Each end of a hollow gripper bar has to hold vacuum.
- The bar is an aluminium extrusion, 150 mm wide and 60 mm high, with 8 mm chamfers at its upper corners and 2 mm at its lower ones. Side walls are 3.5 mm thick, but 2.5 mm at the two grooves along each side; the floor is 6 mm.
- A rigid end piece is drawn against it by four M5 screws, 67.5 mm each side of the middle, 12 and 51 mm below the top.
- Inside, the pressure falls up to 0.8 bar below the room's, several times a minute.
- The bar's end is sawn, not machined.
- Compressor oil mist and cardboard dust are present. It is renewed whenever the bar is opened for cleaning.
- Yearly need: 800.

A sawn face and a wall of only 2.5 mm at the grooves call for a soft seal that covers the whole rim, so this is a flat sheet rather than a cord in a groove. NBR stands oil mist. At 1 mm thick it is squeezed to about 0.8 mm, which takes up the saw marks.

The middle is left closed, but for a small vent. A window would leave a thin frame that twists when it is fitted, and it would save only scrap. As a full sheet it drops onto the screws and lies flat. But the end piece lies outside it, and can't back it against a vacuum within. Air that creeps in between the two at room pressure would push an unvented sheet into the bar, with up to 0.08 N/mm² x 6450 mm² = 520 N, several times a minute, and could drag its rim out of the joint. So a 5 mm hole in its middle, 30 mm below the top, lets that air out: both its faces see the same pressure, and the end piece carries the load.

The outline equals the bar's but for the grooves, chamfers included, so it also shows which way up it goes. Four 5.5 mm holes pass the M5 screws. Cutting from sheet suits a part with no third dimension.

The model, in build123d:

```python
"""Gripper gasket."""

from dataclasses import dataclass
from build123d import *

PITCH = {2.5: 0.45, 3: 0.5, 4: 0.7, 5: 0.8, 6: 1, 8: 1.25, 10: 1.5, 12: 1.75, 16: 2}
CLEAR = {2.5: 2.9, 3: 3.4, 4: 4.5, 5: 5.5, 6: 6.6, 8: 9, 10: 11, 12: 13.5, 16: 18}
BAR_WIDTH = 150
BAR_HEIGHT = 60
BAR_CHAMFER = 8
BAR_PORTS = tuple((y, z) for y in (-67.5, 67.5) for z in (-12, -51))
END_GASKET = 1
GASKET_VENT = 5  # lets out the air between sheet and end piece, so the vacuum can't pull the sheet in


def chamfered(corners):
    """Corners (u, v) or (u, v, chamfer) as plain points."""
    points = []
    for k, corner in enumerate(corners):
        here = Vector(corner[:2])
        others = (corners[k - 1], corners[(k + 1) % len(corners)]) if len(corner) > 2 else ()
        points += [here + (Vector(o[:2]) - here).normalized() * corner[2] for o in others] or [here]
    return [(round(p.X, 4), round(p.Y, 4)) for p in points]


def outline(corners, plane=Plane.XY):
    return plane * Face(Wire.make_polygon(chamfered(corners)))


@dataclass
class Drilling:
    """A drilled hole; tap is the depth of its thread, sink the diameter of its countersink."""
    at: Vector
    way: Vector
    d: float
    depth: float
    tap: float = 0
    sink: float = 0
    pitch: float = 0
    reamed: bool = False

    @property
    def drill(self):
        return round((self.d - (self.pitch or PITCH[self.d])) * 20 + 0.01) / 20 if self.tap else self.d - 0.2 * self.reamed


UP, DOWN, RIGHT, LEFT, BACK, FRONT = (Vector(v) for v in ((0, 0, 1), (0, 0, -1), (1, 0, 0), (-1, 0, 0), (0, 1, 0), (0, -1, 0)))


def plain(points, way, d, depth):
    return [Drilling(Vector(p), way, d, depth) for p in points]


def drill(holes):
    """Cuts drilled holes with their points; threads stand at the major diameter."""
    cutters = []
    for h in holes:
        r, core, full = h.d / 2, h.drill / 2, h.tap or h.depth - 0.1
        mouth = [(h.sink / 2, 0), (r, h.sink / 2 - r)] if h.sink else [(r, 0)]
        step = [(r, full), (core, full)] if core < r else []
        at = Plane(h.at, z_dir=h.way).location
        section = outline([(0, 0), *mouth, *step, (core, h.depth), (0, h.depth + 0.6 * core)], Plane.XZ)
        cutters.append(at * Solid.revolve(section, 360, Axis.Z))
    add(cutters, mode=Mode.SUBTRACT)


def bar_outline(grow=0):
    half = BAR_WIDTH / 2 + grow
    return [(-half, -BAR_HEIGHT - grow, 2), (half, -BAR_HEIGHT - grow, 2), (half, grow, BAR_CHAMFER), (-half, grow, BAR_CHAMFER)]


thickness = END_GASKET
grow = 0

with BuildPart() as plate:
    extrude(outline(bar_outline(grow)), thickness, dir=UP)
    drill([*plain(BAR_PORTS, UP, CLEAR[5], thickness), *plain([(0, -BAR_HEIGHT / 2)], UP, GASKET_VENT, thickness)])

result = plate.part
```
